Electrical units of a transport vehicle sit above its running gear, one carrier on each side. Lengths are from the carrier's middle, positive to the rear.

- It spans two upright steel bulkheads, 340 mm apart, which can be tapped.
- Units have two M4 ears, 112 mm apart across. Left side: at -88, -16 and 32 mm. Right side: at -88, -32, 8, 56, 96 and 132 mm. They are screwed on from above, when nobody can reach below.
- Left only: a circuit board with 90 x 70 mm hole spacing, centred at 102 mm.
- A cable bundle comes up at -146 mm through a 24 mm clear opening, with its edge protected.
- Load: 1.5 kg of units, with shocks from floor joints.
- Room: 148 mm across; a wheel guard lies 4.5 mm below the underside.
- 300 a year.

One pattern can serve both sides. The two lists of units share a row, so eight rows of holes cover them all, and the board's four holes are added. Unused holes cost nothing, and one piece replaces two.

I fold it from 2 mm 5052 aluminium, which is light and bends without cracking at a 2 mm inner radius. The sides turn up 14 mm and stiffen the 340 mm span. The ends turn up 30 mm and lie flat against the bulkheads, each with two M4 screws 20 mm up, where a key reaches them. The sides and ends stop short of the corners, so the folds don't collide.

The 5.4 mm ear holes take self-clinching nuts from below. These stand only 2 mm under the sheet, inside the 4.5 mm above the guard, and the units can be screwed on from above. The board's 3.4 mm holes take M3 standoffs, with their nuts put on below before the carrier goes in. Their studs reach 3 mm under the sheet, which leaves 1.5 mm to the guard.

The cable opening is 30 mm, for a rubber grommet with a 24 mm bore. The width is 144 mm. The length is 339.5 mm over the ends. At 340 mm, exactly the distance between the bulkheads, a fold a few tenths out would jam it. The screws draw the ends against the steel, 0.25 mm at each end.

The model, in build123d:

```python
"""Tray."""

import math
from build123d import *

CLEAR = {3: 3.4, 4: 4.5, 5: 5.5, 6: 6.6, 8: 9, 10: 11}
GROMMET_HOLE = 30
BULK_Y = 170
TRAY_W = 144
TRAY_L = 2 * BULK_Y - 0.5  # over the ends; the play lets it in between the bulkheads when a fold is a little out
TRAY_T = 2
TRAY_LIP = 14
TRAY_END = 30
TRAY_BOLT_X = 45
TRAY_BOLT_Z = 20
TRAY_GROMMET_Y = -146
LEFT_ROWS = (-88, -16, 32)
RIGHT_ROWS = (-88, -32, 8, 56, 96, 132)
EAR_X = 56
CLINCH_HOLE = 5.4
BOARD_W = 100
BOARD_L = 80
BOARD_Y = 102
BOARD_IN = 5
SIDES = (1, -1)  # left, right


def both(x, y):
    """Four places, mirrored about both axes."""
    return [(sx * x, sy * y) for sy in (-1, 1) for sx in SIDES]


BOARD_BOLTS = both(BOARD_W / 2 - BOARD_IN, BOARD_L / 2 - BOARD_IN)
TRAY_EARS = [(s * EAR_X, y) for y in sorted({*LEFT_ROWS, *RIGHT_ROWS}) for s in SIDES]


def folded(points, thickness):
    """Section of a folded strip whose middle runs through the points; the inner radius is one thickness."""
    with BuildSketch() as strip:
        with BuildLine():
            FilletPolyline(*points, radius=1.5 * thickness)
            offset(amount=thickness / 2, side=Side.BOTH, kind=Kind.ARC)
        make_face()
        for end, inner in ((points[0], points[1]), (points[-1], points[-2])):
            with Locations(Location(end, math.degrees(math.atan2(end[1] - inner[1], end[0] - inner[0])))):
                Rectangle(thickness, 1.2 * thickness, align=(Align.MIN, Align.CENTER), mode=Mode.SUBTRACT)
    return strip.sketch


def channel(width, leg, thickness):
    """Section of a U that stands on y = 0, by its outside sizes."""
    x, y = (width - thickness) / 2, thickness / 2
    return folded([(-x, leg), (-x, y), (x, y), (x, leg)], thickness)


TRAY_FLAT_X, TRAY_FLAT_Y = TRAY_W / 2 - 3 * TRAY_T, TRAY_L / 2 - 3 * TRAY_T  # where the corner reliefs begin

with BuildPart() as tray:
    extrude(Plane.XZ * channel(TRAY_W, TRAY_LIP, TRAY_T), TRAY_FLAT_Y, both=True)
    extrude(Plane.YZ * channel(TRAY_L, TRAY_END, TRAY_T), TRAY_FLAT_X, both=True)
    with Locations(*TRAY_EARS):
        Hole(CLINCH_HOLE / 2)
    with Locations((0, TRAY_GROMMET_Y)):
        Hole(GROMMET_HOLE / 2)
    with Locations(*[(x, BOARD_Y + y) for x, y in BOARD_BOLTS]):
        Hole(CLEAR[3] / 2)
    with Locations(*[(s * TRAY_BOLT_X, 0, TRAY_BOLT_Z) for s in SIDES]):
        Cylinder(CLEAR[4] / 2, 3 * BULK_Y, rotation=(90, 0, 0), mode=Mode.SUBTRACT)

result = tray.part
```
